The thumb of a prosthetic hand swings on a drum, and this piece holds the drum's upper bearing to the palm shell. Datum: the drum's axis, z up from its lower face, y toward the back of the hand; headings count from +x toward +y.

- Bearing 683 (3 × 7 × 3 mm), lower face at z = 36.6, up to 90 N across the axis.
- Below it turns a hub of 6.2 mm radius. The drum's deck ends at z = 29.3, and a rim turns outside radius 12.7, reaching heading 90° at most.
- The thumb's root, outside radius 6.2, sweeps headings up to 17°.
- A 0.5 mm tendon runs in from heading 143° at z = 35.9, touching a 3.8 mm neck under the bearing.
- The shell has a slot from x = −10.6 to −0.7 and z = 29.7 to 40.7, closed at y = 18.7, with an M3 × 6 screw from behind at x = −5.6, z = 35.2; 4 mm of it arrive.
- A motor hood in front leaves 5.9 mm radius round the axis above the hub. Beside the bearing the index motor's can spins as near as x = −5.0. The palm cover begins at z = 41.1.

Make 20 a year.

The drum's root and rim swing round this bearing, so the block can reach the shell only through the sector that the thumb never sweeps. It fills headings 20 to 143° out to 12.1 mm radius, 0.6 mm inside the rim. A tail 9.7 mm wide runs back past the rim's end, 0.8 mm clear of it, into the shell's slot, with 0.1 mm on each side so that it locates, and holds an M3 insert for the one screw.

The side toward heading 143° is cut off parallel to the tendon, which runs along that face. Underneath, a hollow of 6.8 mm radius clears the turning hub.

The bearing sits in a boss of 5.4 mm radius, which passes the hood by 0.5 mm. A flat at x = −4.55 keeps it 0.4 mm from the spinning can, and leaves 1.0 mm of wall beside the seat. Its seat opens downward, so the block is lowered over the bearing; inside the outer ring's edge the roof is relieved, so that the inner ring and shaft turn free.

Solid PETG, printed, gives this odd outline without tooling. Printing won't hold a bearing fit, so the 7.03 mm seat is finished on the mill and the ring is bonded in.

The part in build123d (millimetres):

```python
"""Pivot block. Carries the drum's upper bearing, and fills the drum's outline behind the index motor's tail.."""

import math
from build123d import *

BOARD_Y, BACK_Y = 19.5, 24  # depths of other screws' seats in the shell, which don't shape this block
COVER_SCREWS = [(-30, 102), (30, 102), (-17.5, 7), (30, 30)]
PLAY = 0.2
BOND = 0.03
INSERT_M3_D = 4
INSERT_M3_HOLE = 4.6
TENDON_D = 0.5
DRUM_AT, DRUM_TILT, DRUM_D, DRUM_LENGTH = (26.1, 0, 18.3), 13.3, 30.2, 40.5
DRUM_GAP = 0.6
DECK_Z = 29.3
HORN_R = 6.2
RIM_R = 12.7
PIVOT_BEARING, PIVOT_Z = (3, 7, 3), 36.6  # 683
SEAT_Y = 18.7
PIVOT_BOSS_R, PIVOT_FLAT, PIVOT_TAIL, APRON_START = 5.4, -4.55, (-10.5, -0.8), 20
DRUM_SCREWS = [(3.5, 2.4), (-5.6, 35.2)]  # x and z of two screws; the second is this block's
NECK_D = 3.8
WRAP_Z = 35.9
WRAP_FROM = 143
BOARD_SCREWS = [(-33, 56.5), (-19, 78.5), (9.5, 78.5), (-3.5, 25.5)]
UP, DOWN = (Align.CENTER, Align.CENTER, Align.MIN), (Align.CENTER, Align.CENTER, Align.MAX)
STUB_WRAP = (NECK_D + TENDON_D) / 2
DRUM = Pos(DRUM_AT) * Rot(0, DRUM_TILT, 0)
APPROACH = Rot(0, 0, WRAP_FROM) * Pos(0, -STUB_WRAP, WRAP_Z) * Rot(0, 90, 0)  # the tendon runs along this frame's z, to the neck under the bearing
REARWARD = Rot(-90, 0, 0)


def spot(place, x=0, y=0, z=0):
    """A point of a frame, in the frame that carries it."""
    return (place * Pos(x, y, z)).position


def polar(radius, degrees):
    return radius * math.cos(math.radians(degrees)), radius * math.sin(math.radians(degrees))


def on_palm(place, points):
    """x and z in the palm of points that a tilted frame gives as x and z."""
    return [(spot(place, x, 0, z).X, spot(place, x, 0, z).Z) for x, z in points]


def sector(radius, start, end):
    """A slice about the origin between two headings, which reaches beyond this radius."""
    with BuildSketch() as piece:
        Polygon((0, 0), *(polar(2 * radius, start + (end - start) * k / 3) for k in range(4)), align=None)
    return piece.sketch


COVER_SEATS, BOARD_SEATS, DRUM_SEATS = ([Pos(x, y, z) * REARWARD for x, z in points]
                                        for y, points in ((BACK_Y, COVER_SCREWS), (BOARD_Y, BOARD_SCREWS), (SEAT_Y, on_palm(DRUM, DRUM_SCREWS))))

with BuildPart() as pivot:
    with BuildSketch(Plane.XY.offset(DECK_Z + DRUM_GAP)) as apron:
        Circle(RIM_R - DRUM_GAP)
        add(sector(DRUM_D, APRON_START, WRAP_FROM), mode=Mode.INTERSECT)
        fillet(apron.vertices().sort_by(Axis.X)[-1], 2)
        with Locations((PIVOT_TAIL[0], 0)):
            Rectangle(PIVOT_TAIL[1] - PIVOT_TAIL[0], SEAT_Y, align=Align.MIN)
        split(bisect_by=Plane(APPROACH * Rot(90, 0, 0)).offset(TENDON_D))  # the tendon runs along this face
    extrude(amount=DRUM_LENGTH - DECK_Z - DRUM_GAP)
    Cylinder(HORN_R + DRUM_GAP, PIVOT_Z, align=UP, mode=Mode.SUBTRACT)
    with BuildSketch(Plane.XY.offset(PIVOT_Z)):
        Circle(PIVOT_BOSS_R)
        split(bisect_by=Plane.YZ.offset(PIVOT_FLAT))
        Polygon((PIVOT_FLAT, 2.5), (0, 2.5), (PIVOT_TAIL[1], RIM_R - 1), (PIVOT_TAIL[0], RIM_R - 1), align=None)
    extrude(amount=DRUM_LENGTH - PIVOT_Z)
    with Locations((0, 0, PIVOT_Z)):
        Cylinder((PIVOT_BEARING[1] + BOND) / 2, PIVOT_BEARING[2], align=UP, mode=Mode.SUBTRACT)
        Cone(PIVOT_BEARING[1] / 2 + 0.35, PIVOT_BEARING[1] / 2, 0.35, align=UP, mode=Mode.SUBTRACT)
        Cylinder(2.6, PIVOT_BEARING[2] + PLAY, align=UP, mode=Mode.SUBTRACT)
    with Locations(DRUM.inverse() * DRUM_SEATS[1]):
        Cylinder(INSERT_M3_D / 2, INSERT_M3_HOLE, align=DOWN, mode=Mode.SUBTRACT)

result = pivot.part
```
